Four identical bearings support the gears of a small servo in 3.5 mm holes of its aluminium case. Two hold the ends of a standing steel pin, 1.998 mm thick, which must lift out by hand and loads them with up to 360 N; in the other two, journals of 1.985 mm, which reach 2.8 mm in and end in a 0.2 mm chamfer, turn greased at up to about 390 rpm, with 145 N at stall. Hardened collars, 3 and 5 mm across, push lightly against their faces, and in one hole a motor pinion spins 3.0 mm below the surface that the bearing rests on. At 5,000 servos, 20,000 are needed a year.

One shape serves all four places, so it follows the hardest case in each respect. Phosphor bronze runs well against hardened steel under grease. Without the chamfers at their ends and at the bore's mouth, the turning journals bear over 2.8 - 0.2 - 0.1 = 2.5 mm. They press on it with 145 / (2 × 2.5) = 29 MPa, the standing pin with about 60 MPa.

A flange, 4.5 mm across and 0.3 mm thick, takes the collars' thrust and sets the depth in the hole. The bush is 3 mm long in all, so it reaches 2.7 mm into the hole and stays 0.3 mm clear of the motor pinion.

The outside is 3.52 mm, a press of 0.02 mm, with a chamfer to start it. Pressing closes the bore, so it is sized again to 2.0 mm in place. That gives the pin its push fit and the journals 0.015 mm of play. It is turned from bar in one piece.

The part in OpenSCAD (millimetres):

```openscad
// Pin bush. The flange's thrust face is at z = 0.

$fn = 96;

EDGE = 0.2;
PIN_D = 2;
PRESS = 0.02;
BREAK = 0.1;  // chamfer at the bore's mouth
BUSH_D = 3.5;
BUSH_LONG = 3;
FLANGE_D = 4.5;
FLANGE = 0.3;

// Half of the bush's section, from [radius, z] points.
module section() {
    bush_r = (BUSH_D + PRESS) / 2;
    polygon([
        [PIN_D / 2 + BREAK, 0],
        [FLANGE_D / 2, 0],
        [FLANGE_D / 2, FLANGE],
        [bush_r, FLANGE],
        [bush_r, BUSH_LONG - EDGE],
        [bush_r - EDGE, BUSH_LONG],
        [PIN_D / 2, BUSH_LONG],
        [PIN_D / 2, BREAK]
    ]);
}

rotate_extrude() section();
```
